The bevel pinion that drives a robot's wrist runs in two ball bearings, 35 x 55 x 10 mm, and this housing lets them be fitted on a bench before they enter the aluminium wrist fork. With the fork's rear face as datum, the bearings lie 0 to 10 and 32 to 42 mm inside. The fork has an 86 mm bore with a 94.4 mm recess, 6 mm deep, at its mouth; 30 mm inside, the bore opens into the wider room of the bevel gears. A reducer bolts against that face; its 78 mm bore holds another bearing, whose outer ring begins 4 mm behind the datum and must be kept from moving forward. Reducer and fork have no pilot of their own, so the housing must also centre one on the other. The pinion passes 11 Nm at 36 mm mean radius, in oil at up to 80 °C. Make 300 a year.

The loads are small: 11 / 0.036 = 306 N on the teeth. What matters is that the bearings stay seated when warm. Over 60 K an aluminium bore of 55 mm would outgrow a steel ring by 0.036 mm, so the cartridge is C45, turned from bar.

Its barrel is 85.96 mm and slides into the fork. That fit opens by about 0.06 mm when warm, which the bevel gears' backlash must allow for. A 94 mm flange, 6 mm thick, fills the recess flush, and the reducer's face shuts it in, so it needs no screws. A 50 mm land, 22 mm long, stands between the two 55 mm seats and gives each outer ring a shoulder.

Behind the flange a thin collar, 77.96 mm outside and 72 mm inside, reaches 4 mm into the reducer. It stops the outer ring of the bearing there, and in the 78 mm bore it centres the fork on the reducer. The land means that the two seats are bored from opposite ends, so their alignment depends on the second chucking and must be measured.

The model, in CadQuery:

```python
"""Pinion cartridge. Z runs backward along the pinion's axis from the bevel gears' apex; the fork's rear face lies at Z = 98."""

import cadquery as cq

LEAD_IN = 0.5
PLAY = 0.04

# corners (r, z), with every proud edge chamfered
outside = [
    ((86 - PLAY) / 2 - LEAD_IN, 56),
    ((86 - PLAY) / 2, 56 + LEAD_IN),
    ((86 - PLAY) / 2, 92),
    (94 / 2 - LEAD_IN, 92),
    (94 / 2, 92 + LEAD_IN),
    (94 / 2, 98 - LEAD_IN),
    (94 / 2 - LEAD_IN, 98),
    ((78 - PLAY) / 2, 98),
    ((78 - PLAY) / 2, 102 - LEAD_IN),
    ((78 - PLAY) / 2 - LEAD_IN, 102),
]
inside = [
    (55 / 2 + LEAD_IN, 56),
    (55 / 2, 56 + LEAD_IN),
    (55 / 2, 66),
    (50 / 2 + LEAD_IN, 66),  # its collar stops the bearing in the reducer's bore
    (50 / 2, 66 + LEAD_IN),
    (50 / 2, 88 - LEAD_IN),
    (50 / 2 + LEAD_IN, 88),
    (55 / 2, 88),
    (55 / 2, 98 - LEAD_IN),
    (55 / 2 + LEAD_IN, 98),
    (72 / 2, 98),
    (72 / 2, 102 - LEAD_IN),
    (72 / 2 + LEAD_IN, 102),
]

result = (
    cq.Workplane("XZ")
    .polyline(outside + inside[::-1])
    .close()
    .revolve(360, (0, 0, 0), (0, 1, 0))
)
```
